Behind a 47-way, 230 V terminal block lies an earthed steel beam. Design the piece between them, which insulates the contacts and holds a square M3 nut (5.5 × 1.8 mm) against turning behind each. From the block's back plane and the beam's lower edge, the upper row has 23 ways, 34 mm up, with the contacts' rear faces 5.9 mm forward; the lower has 24 ways, 19 mm up and 15.9 mm forward. Both rows have 10 mm pitch, are centred, and so are staggered by 5 mm. Screw tips end 1.3 and 11.3 mm ahead of the plane. The block's cavities are at least 8.5 × 10.4 mm. Tails 1.8 mm wide hang from the upper contacts between the lower ways, 6 mm forward. M5 fixings pass at ±129.5 mm, 31 mm up. Make 2000 a year.

One moulding does both jobs: a 1.5 mm wall against the beam, and 47 posts that reach into the block's cavities. Flame-retardant, glass-filled PBT suits live terminals and is stiff enough to keep the nuts from turning.

Each post ends level with the rear face of its contact, so it also backs the plate while the screw is driven. Its end has a pocket 5.46 mm square and 1.8 mm deep, into which the 5.5 mm nut is pressed. Standard nuts may be as small as 5.2 mm across; these can't turn either, but they lie loose, so the shield is kept with its pockets up until the block is on and its contacts hold the nuts in. A 4.4 mm square hole behind gives the screw tip room. It stops at the wall, which stays whole behind every way.

The upper posts are 8.2 mm square at the root; the lower ones are as high, but only 7.6 mm across the row. With 0.5° of draft, two neighbours in the lower row leave 2.5 mm where the 1.8 mm tails pass, or 0.35 mm a side. Posts 8.2 mm wide would leave only 0.05 mm a side: 110 mm from the middle, a difference of 0.05% in shrinkage between shield and block would use that up, and the tails would jam. At 7.6 mm it takes 0.3%. About 1.2 mm of plastic remains round the nuts, but 0.9 mm beside those of the lower row. The plate is 274 × 45 mm, with two 5.5 mm holes for the fixings.

The model, in build123d:

```python
"""Block shield.

x runs along the rows from their middle, y back toward the beam, z up.
The block's back plane lies at y = 78.5, and the beam's lower edge at z = 383.
"""

import math
from build123d import *

T06 = 0.61
DRAFT = 0.5
PINCH = 0.08  # a nut's pocket is half of this smaller than the nut
SIDES = (-1, 1)
BEAM_Y = 80
BEAM_LOW = 383
WAY_PITCH = 10
UPPER_WAYS = [WAY_PITCH * (k - 11) for k in range(23)]
LOWER_WAYS = [WAY_PITCH * (k - 11.5) for k in range(24)]
UPPER_TIER, LOWER_TIER = (72, 417), (62, 402)
TIERS = {"Lower control contact": (LOWER_WAYS, LOWER_TIER), "Upper control contact": (UPPER_WAYS, UPPER_TIER)}
BLOCK_HALF, BLOCK_BACK, BLOCK_TOP = 137, 78.5, 428
BLOCK_SCREWS = [(s * 129.5, 414) for s in SIDES]
SQUARE_NUT = (5.5, 1.8)


def outline(*corners):
    """A polygon; a third number rounds that corner."""
    with BuildSketch() as flat:
        Polygon(*[c[:2] for c in corners], align=None)
        for radius in sorted({c[2] for c in corners if c[2:] and c[2]}):
            fillet([v for v in flat.vertices() if any(c[2:] == (radius,) and math.dist(c[:2], (v.X, v.Y)) < 1e-5 for c in corners)], radius)
    return flat.sketch


def rect(u0, u1, v0, v1, radius=0):
    return outline((u0, v0, radius), (u1, v0, radius), (u1, v1, radius), (u0, v1, radius))


def rects(wide, high, *centres, radius=0):
    with BuildSketch() as flat:
        with Locations(*centres or [(0, 0)]):
            RectangleRounded(wide, high, radius) if radius else Rectangle(wide, high)
    return flat.sketch


def discs(across, *centres):
    with BuildSketch() as flat:
        with Locations(*centres or [(0, 0)]):
            Circle(across / 2)
    return flat.sketch


def pad(axis, start, end, *sketches, draft=0, mode=Mode.ADD):
    """Extrudes sketches along an axis. They are drawn in (y, z) for X, (x, z) for Y and (x, y) for Z, and draft narrows them toward the end."""
    plane = {"X": Plane.YZ.offset(start), "Y": Plane.XZ.offset(-start), "Z": Plane.XY.offset(start)}[axis]
    way = Vector(*[(end - start) * (a == axis) for a in "XYZ"])
    faces = [plane * face for sketch in sketches for face in sketch.faces()]
    extrude([f if f.normal_at().dot(way) > 0 else -f for f in faces], amount=way.length, taper=draft, mode=mode)


def cut(axis, start, end, *sketches, draft=0):
    pad(axis, start, end, *sketches, draft=draft, mode=Mode.SUBTRACT)


with BuildPart() as shield:
    pad("Y", BEAM_Y, BLOCK_BACK, rect(-BLOCK_HALF, BLOCK_HALF, BEAM_LOW, BLOCK_TOP, 1), draft=1)
    for row, (y, z) in TIERS.values():
        posts, pocket = [(x, z) for x in row], SQUARE_NUT[0] - PINCH / 2
        wide = 7.6 if row is LOWER_WAYS else 8.2  # the upper contacts' tails pass between the lower posts
        pad("Y", BLOCK_BACK, y + T06, rects(wide, 8.2, *posts), draft=DRAFT)
        cut("Y", y + T06, y + T06 + SQUARE_NUT[1], rects(pocket, pocket, *posts), draft=DRAFT)
        cut("Y", y + T06, BLOCK_BACK, rects(4.4, 4.4, *posts), draft=DRAFT)
    cut("Y", BLOCK_BACK, BEAM_Y, discs(5.5, *BLOCK_SCREWS))

result = shield.part
```
